- Direction key on the back of a toy robot, pressed by children of three to five.
- Datum: centre of the key cross, on top of the key board (z = 0); the arrow points along +x. All mm.
- Guide sleeve: an arrow-shaped opening, tip at x 21.95, 12.9 across the barbs, shank 8.3 wide, tail hollowed to radius 9.3 round a centre key. Its lower edge is at z 4.6.
- Key top level: z 13.6.
- Beneath: a rubber dome whose top is at x 15.5, z 3.6. It pushes back with about 2 N.
- The dome sheet may be pierced for anything that must reach the board.
- Stroke 1.5. The dome must not take the load at the end of it.
- Worst load: a thumb with 70 N.
- The key must not come out upward.
- Four per toy, 200,000 a year.

At 200,000 a year this is a moulding, in ABS, which takes knocks.

The outline follows the sleeve with 0.2 play. A flange 1 thick and 1 wider all round lies under the sleeve's edge and keeps the key in. The key is hollow, with walls of 1.2 and a top of 1.5, so most of the flat face does not sink. Over the plunger it will: the plunger's root is 2.2 thick, more than the top itself, and leaves a shallow mark. For a face without it, the plunger must become a cross of two ribs 0.9 thick, 60% of the top, and still 2.2 across.

A plunger about 2 across presses the rubber dome at x 15.5. Three feet stand round it, at the tip and the two barbs, and end 1.5 above the board. After the stroke they carry most of the thumb's load: 70 N over three feet of 3.0 mm² is 7.7 MPa on average. Because the plunger lies inside their triangle, a press over it does not tip the key. The top edge is rounded to 0.5 for small fingers. The mould parts in the flange, out of sight.

CAD program (CadQuery, mm):

```python
"""Arrow key. Heights are the toy's: the top of the key board, z = 0 in the brief, lies at z = 42.4 here."""

import math
import cadquery as cq


def sin(degrees):
    return math.sin(math.radians(degrees))


def tan(degrees):
    return math.tan(math.radians(degrees))


DRAFT = 0.5
KEY_TOP = 56
KEY_EDGE_R = 0.5
ARROW_TAIL, ARROW_NECK, ARROW_TIP, ARROW_SHANK, ARROW_ANGLE, ARROW_R = 9.5, 13.1, 22.2, 7.9, 37.5, 0.7
SLEEVE_Z = 47
KEY_WALL = 1.2
KEY_FLANGE = 1
KEY_TRAVEL = 1.5
PLUNGER_OUT, PLUNGER_D = 15.5, 2.2
ARROW_FEET = [(21.4, 0), (13.4, 6.3), (13.4, -6.3)]
FOOT_D = 2
KEY_BOARD_TOP = 42.4
PLUNGER_Z = SLEEVE_Z - KEY_FLANGE


def post(d, x, y, z0, z1, draft=DRAFT):
    height = abs(z1 - z0)
    return cq.Workplane(
        obj=cq.Solid.makeCone(
            d / 2, d / 2 - height * tan(draft), height, cq.Vector(x, y, z0), cq.Vector(0, 0, z1 - z0)
        )
    )


def prism(sketch, z0, z1, draft=DRAFT):
    return cq.Workplane("XY", origin=(0, 0, z0)).placeSketch(sketch).extrude(z1 - z0, taper=draft)


def arrow(grow=0.0):
    """An arrow that points along +x from the middle of the cross; its tail is hollowed round the centre key."""
    tip, neck, shank, tail = ARROW_TIP + grow / sin(ARROW_ANGLE), ARROW_NECK - grow, ARROW_SHANK / 2 + grow, ARROW_TAIL - grow
    barb, heel = (tip - neck) * tan(ARROW_ANGLE), math.sqrt(tail**2 - shank**2)
    outline = (
        cq.Workplane("XY")
        .polyline([(heel, -shank), (neck, -shank), (neck, -barb), (tip, 0), (neck, barb), (neck, shank), (heel, shank)])
        .threePointArc((tail, 0), (heel, -shank))
        .close()
        .val()
    )

    def at_neck(v):
        return math.dist((v.X, abs(v.Y)), (neck, shank)) < 0.01

    outline = outline.fillet2D(
        min(max(ARROW_R + grow, 0.4), 1.5), [v for v in outline.Vertices() if not at_neck(v)]
    )
    outline = outline.fillet2D(0.4, [v for v in outline.Vertices() if at_neck(v)])
    return cq.Sketch().face(outline)


key = prism(arrow(), SLEEVE_Z, KEY_TOP).faces(">Z").edges().fillet(KEY_EDGE_R)
# flange, hollow, plunger, and three feet that end the stroke on the key board
key = key.union(prism(arrow(KEY_FLANGE), PLUNGER_Z, SLEEVE_Z, draft=0))
key = key.cut(prism(arrow(-KEY_WALL), PLUNGER_Z, KEY_TOP - 1.5))
key = key.union(post(PLUNGER_D, PLUNGER_OUT, 0, KEY_TOP - 1.5, PLUNGER_Z))
for x, y in ARROW_FEET:
    key = key.union(post(FOOT_D, x, y, PLUNGER_Z, KEY_BOARD_TOP + KEY_TRAVEL))

result = key
```
